Please design the shaft of a servo motor: 6 N m peak, 1500 rpm, 270 N radial at mid-length of the output end, 90 N axial either way. Stations run rearward from the flange face.

- Output: 14 h6 from -32 to -2; key 5 x 5 x 20 from -27 to -7; M5 thread in the end.
- Bearing 6204 (20 bore) from 6.5 to 20.5; 6202 (15 bore) from 91 to 102, which fixes the shaft endwise.
- Rotor core from 27 to 77: bore 22.08, with a tongue 3.95 wide whose tip is 9.8 from the axis.
- Balance rings, 22 bore and 3 wide, pressed on at each end of the core. Core and rings go on from the rear.
- Encoder hub: 8 mm bore, from 110.5 to 122.

The shaft passes a 25 mm hole at the front. 10,000 a year.

Stress is low. At the shoulder behind the output end the bending moment is 270 × 15 = 4050 N mm, or 16 MPa on the 13.6 mm relief. Plain C45 will do, turned from both ends and ground between centres on the seats.

A 25 mm collar from 20.5 to 24 separates the two sides: the front bearing stops on its front, the first balance ring on its back. Behind it the diameters only fall, 22.04, 19, 15 and 8 mm, so everything that sits on them goes on from the rear. The 22.04 mm seat grips the rings by 0.04 mm and lets the core slide. The core's keyway is 4 mm wide with its floor 9.6 mm from the axis, just above the 19 mm neck, so the cutter runs out freely.

The neck's end is the rear bearing's shoulder, and a groove at 102 takes a DIN 471 circlip behind it. Reliefs 0.2 mm deep let the wheel run out at the shoulders.

The part in FreeCAD (millimetres):

```python
"""Shaft."""

import FreeCAD as App
import Part
from FreeCAD import Vector
from math import radians, tan

LEAD_IN = 0.4
STACK_AT = 27
RING_BORE = 22
RING_T = 3
FRONT_BEARING, REAR_BEARING = (20, 47, 14, 28.9), (15, 35, 11, 21.7)  # 6204, 6202
FRONT_BEARING_AT, REAR_BEARING_AT = 6.5, 91
SEAT_GRIP = 0.008
CIRCLIP_GROOVE_D = 14.3
CIRCLIP_GROOVE_W = 1.1
SHAFT_END_D, SHAFT_END_L, SHOULDER_AT = 13.99, 30, -2
TIP_AT = SHOULDER_AT - SHAFT_END_L
KEY_W, KEY_L, KEYWAY_DEPTH, KEY_AT = 5, 20, 3, -27
KEYWAY_W = 4.98
END_THREAD, END_THREAD_L, END_DRILL, END_DRILL_L = 5, 12, 4.2, 16
COLLAR_D, CORE_SEAT_D, NECK_D, NECK_AT = 25, RING_BORE + 0.04, 19, 81
CORE_KEYWAY_W, CORE_KEYWAY_FLOOR = 4, 9.6  # for the rotor core's tongue, open to the rear
STUB_D, STUB_AT, SHAFT_REAR_AT = 7.99, 105, 124  # 8 g5 for the encoder
RELIEF_DEPTH, CENTRE_HOLE = 0.2, 3  # grinding reliefs at the shoulders, and the centre in the stub


def turned(points):
    """Solid turned about Z from half a section through the axis, from (radius, height) corners."""
    corners = [Vector(r, 0, z) for r, z in points]
    half = Part.Face(Part.makePolygon(corners + corners[:1]))
    return half.revolve(Vector(0, 0, 0), Vector(0, 0, 1), 360)


def lean(height, draft):
    return height * tan(radians(draft))


def keyway(low, high, width, floor, depth):
    """Round-ended slot along Z, with its end centres at low and high, cut outwards in +Y from the floor."""
    r = width / 2
    a, b = Vector(-r, floor, low), Vector(r, floor, low)
    c, d = Vector(r, floor, high), Vector(-r, floor, high)
    outline = Part.Wire([
        Part.Arc(a, Vector(0, floor, low - r), b).toShape(),
        Part.LineSegment(b, c).toShape(),
        Part.Arc(c, Vector(0, floor, high + r), d).toShape(),
        Part.LineSegment(d, a).toShape(),
    ])
    return Part.Face(outline).extrude(Vector(0, depth, 0))


CIRCLIP_AT = REAR_BEARING_AT + REAR_BEARING[2]
SHAFT_STEPS = [(SHAFT_END_D, SHOULDER_AT), (FRONT_BEARING[0] + SEAT_GRIP, FRONT_BEARING_AT + FRONT_BEARING[2]), (COLLAR_D, STACK_AT - RING_T),
               (CORE_SEAT_D, NECK_AT), (NECK_D, REAR_BEARING_AT), (REAR_BEARING[0] + SEAT_GRIP, STUB_AT), (STUB_D, SHAFT_REAR_AT)]


def shaft_outline():
    """(radius, station) from the tip to the rear; each step has a chamfer on the end that faces away from the collar."""
    points, start, rising = [], TIP_AT, True
    for d, end in SHAFT_STEPS:
        r = d / 2
        points += [(r - LEAD_IN, start), (r, start + LEAD_IN)] if rising else [(r, start)]
        rising = rising and d != COLLAR_D
        points += [(r, end)] if rising or d == COLLAR_D else [(r, end - LEAD_IN), (r - LEAD_IN, end)]
        start = end
    return points


shaft = turned([(0, TIP_AT), *shaft_outline(), (0, SHAFT_REAR_AT)])

# Circlip groove, and a relief in each ground seat at its shoulder
grooves = [(CIRCLIP_GROOVE_D, CIRCLIP_AT), *[(d - 2 * RELIEF_DEPTH, end - CIRCLIP_GROOVE_W) for d, end in SHAFT_STEPS[:2]],
           *[(d - 2 * RELIEF_DEPTH, start) for (_, start), (d, _) in zip(SHAFT_STEPS[2:], SHAFT_STEPS[3:]) if d != NECK_D]]
for d, start in grooves:
    base = Vector(0, 0, start)
    ring = Part.makeCylinder(d / 2 + 1, CIRCLIP_GROOVE_W, base).cut(Part.makeCylinder(d / 2, CIRCLIP_GROOVE_W, base))
    shaft = shaft.cut(ring)

shaft = shaft.cut(turned([(0, SHAFT_REAR_AT), (CENTRE_HOLE / 2, SHAFT_REAR_AT), (0, SHAFT_REAR_AT - lean(CENTRE_HOLE / 2, 60))]))

shaft = shaft.cut(keyway(KEY_AT + KEYWAY_W / 2, KEY_AT + KEY_L - KEYWAY_W / 2, KEYWAY_W, SHAFT_END_D / 2 - KEYWAY_DEPTH, KEY_W))
shaft = shaft.cut(keyway(STACK_AT, NECK_AT, CORE_KEYWAY_W, CORE_KEYWAY_FLOOR, CORE_KEYWAY_W))

thread, drill = END_THREAD / 2, END_DRILL / 2
shaft = shaft.cut(turned([(0, TIP_AT), (thread + 0.5, TIP_AT), (thread, TIP_AT + 0.85), (thread, TIP_AT + END_THREAD_L), (drill, TIP_AT + END_THREAD_L),
                          (drill, TIP_AT + END_DRILL_L), (0, TIP_AT + END_DRILL_L + lean(drill, 20))]))

result = shaft.removeSplitter()
Part.show(result)
```
